Design the plain bearing that steadies three shafts in a submerged, grease-filled hydraulic cart; thirty are needed a year. Every shaft is 25.0 mm across and every housing bore 31.5 mm, with a shoulder at one end of the seat and, in the tightest place, 16.5 mm of length up to the motor's spigot. Two of the shafts are brush spindles at 800 rpm with up to 730 N of side load on the bush. The third, in the tightest place, is a pinion shaft at 62 rpm, with up to 2 kN at its motor's peak; it ends 2 mm short of the spigot, with a 0.5 mm chamfer. On the spindles, grease is pumped in at one end and must get through to a shaft seal at the other.

One bush suits all three places because shaft and bore are the same. Phosphor bronze stands greased running at 1.05 m/s (π x 25 mm x 800 rpm) and the odd shock.

At 16 mm it just fits the shortest seat. The pressure is then 730 / (25 x 16) = 1.8 MPa on a spindle. The slow pinion shaft ends inside the bush and bears on 14 mm of it, which makes 2000 / (25 x 14) = 5.7 MPa. The outside is 31.55 mm, a press fit of 0.05. The bore is turned to 25.12 mm, so that some 0.07 mm of clearance is left once pressing has closed it.

A groove 3 mm wide and 1 mm deep runs the whole length of the bore and lets the grease pass. The bush is turned from hollow bar and the groove is broached, which needs no milling set-up. All ends have 0.3 mm chamfers to start the press and the shaft.

CAD program (FreeCAD, mm):

```python
"""Steady bush. Carries a brush spindle 55 mm from the motor's own journal: a side push of 400 N on the spindle, 101 mm from that journal, puts 730 N, or 1.8 MPa, on the bush. Grease passes along its groove."""

import FreeCAD as App
import Part
from FreeCAD import Vector

SPIGOT_D = 31.5
STEADY_BORE, STEADY_L, STEADY_PRESS, GREASE_GROOVE_W, GREASE_GROOVE_DEPTH = 25.12, 16, 0.05, 3, 1


def spacer(bore, outside, length):
    ring = Part.makeCylinder(outside / 2, length).cut(Part.makeCylinder(bore / 2, length))
    rims = [e for e in ring.Edges if isinstance(e.Curve, Part.Circle)]
    return ring.makeChamfer(0.3, rims)


def keyway(bore, z, width, rise, length):
    """A keyway on the +x side of a bore."""
    return Part.makeBox(bore / 2 + rise, width, length, Vector(0, -width / 2, z))


bush = spacer(STEADY_BORE, SPIGOT_D + STEADY_PRESS, STEADY_L)
bush = bush.cut(keyway(STEADY_BORE, 0, GREASE_GROOVE_W, GREASE_GROOVE_DEPTH, STEADY_L))

result = bush
Part.show(result)
```
